Four full ink bags ride in a moving print unit and have to stand upright side by side, each free to be lifted out. A bag is 140 mm long, 13.4 mm thick and 100 mm high, weighs 185 g, and has an outlet for a 4 mm tube that stands out 6 mm at one end, 4.5 mm above its bottom. The holder is screwed to an upright plate with four M3 threads, 164 mm apart in length and 30 mm in height. From the centre of that pattern there is room for 90 mm one way and 89 mm toward the outlets, 38 mm down, and 66 mm out from the plate. A hard stop at the foot of the unit's travel brings the load to 2.5 times the bags' weight. 200 holders a year are needed.

Four bags take 53.6 mm of the 66 mm depth, so the walls must be thin. Laser-sintered PA12 gives 1.5 mm walls and deep, narrow pockets, with no mould to pay for at this volume.

Each pocket is 14 mm wide, 0.6 mm more than a bag, and 147 mm long, 1 mm more than a bag with its outlet. With five walls the box is 63.5 mm deep. It is 86 mm high, so the bags stand about 15 mm above it and can be gripped.

Three windows, each 40 × 68 mm, go through all five long walls. They leave bands 9 mm high above and below, and ribs 7 mm wide between. That saves powder and mass on a moving part; the bags load the floor with only 4 × 0.185 × 9.81 × 2.5 = 18 N.

A 7 mm hole at the end of each pocket lets the outlet tube through. Ears 3 mm thick at both ends take the M3 screws.

The model, in CadQuery:

```python
"""Ink holder, placed as in the print unit: x points toward the outlets, z is up, and the holder stands out from the plate toward -y.
The centre of the screw pattern, on the plate's face, is at x = 295, y = -62, z = -100."""

import cadquery as cq

FOOT = (True, True, False)
CLEARANCE = 3.4  # M3
CHASSIS_Y = (-62, -50)
HOLDER_X, HOLDER_Y, HOLDER_Z, HOLDER_WALL, BAG = (220, 370), (-125.5, CHASSIS_Y[0]), (-136, -50), 1.5, (140, 13.4, 100)
BAG_OUTLET = (6, 4.5)

LENGTH = HOLDER_X[1] - HOLDER_X[0]
DEPTH = HOLDER_Y[1] - HOLDER_Y[0]
HEIGHT = HOLDER_Z[1] - HOLDER_Z[0]
MID_X, MID_Y, MID_Z = sum(HOLDER_X) / 2, sum(HOLDER_Y) / 2, sum(HOLDER_Z) / 2


def row(middle, pitch, count):
    return [middle + (k - (count - 1) / 2) * pitch for k in range(count)]


BAG_Y = row(MID_Y, (DEPTH - HOLDER_WALL) / 4, 4)
HOLDER_SCREWS = [(x, z) for x in (HOLDER_X[0] - 7, HOLDER_X[1] + 7) for z in (-115, -85)]

body = (
    cq.Workplane("XY", origin=(MID_X, MID_Y, HOLDER_Z[0]))
    .box(LENGTH, DEPTH, HEIGHT, centered=FOOT)
    .edges("|Z")
    .fillet(3)
)

flange = (
    cq.Workplane("XZ", origin=(MID_X, HOLDER_Y[1], -100))
    .box(LENGTH + 2 * 13, 48, 3, centered=FOOT)
    .edges("|Y")
    .fillet(4)
)

pockets = (
    cq.Workplane("XY", origin=(MID_X, 0, HOLDER_Z[0] + HOLDER_WALL))
    .pushPoints([(0, y) for y in BAG_Y])
    .box(LENGTH - 2 * HOLDER_WALL, BAG[1] + 0.6, HEIGHT - HOLDER_WALL, centered=FOOT)
    .edges("|Z")
    .fillet(2)
)

windows = (
    cq.Workplane("XZ", origin=(0, HOLDER_Y[1], MID_Z))
    .pushPoints([(x, 0) for x in row(MID_X, 47, 3)])
    .box(40, 68, DEPTH, centered=FOOT)
    .edges("|Y")
    .fillet(6)
)

outlets = (
    cq.Workplane("YZ", origin=(HOLDER_X[1], 0, HOLDER_Z[0] + HOLDER_WALL + BAG_OUTLET[1]))
    .pushPoints([(y, 0) for y in BAG_Y])
    .circle(7 / 2)
    .extrude(-HOLDER_WALL)
)

screw_holes = (
    cq.Workplane("XZ", origin=(0, CHASSIS_Y[0], 0))
    .pushPoints(HOLDER_SCREWS)
    .circle(CLEARANCE / 2)
    .extrude(3)
)

holder = body.union(flange).cut(pockets).cut(windows).cut(outlets).cut(screw_holes)

result = holder
```
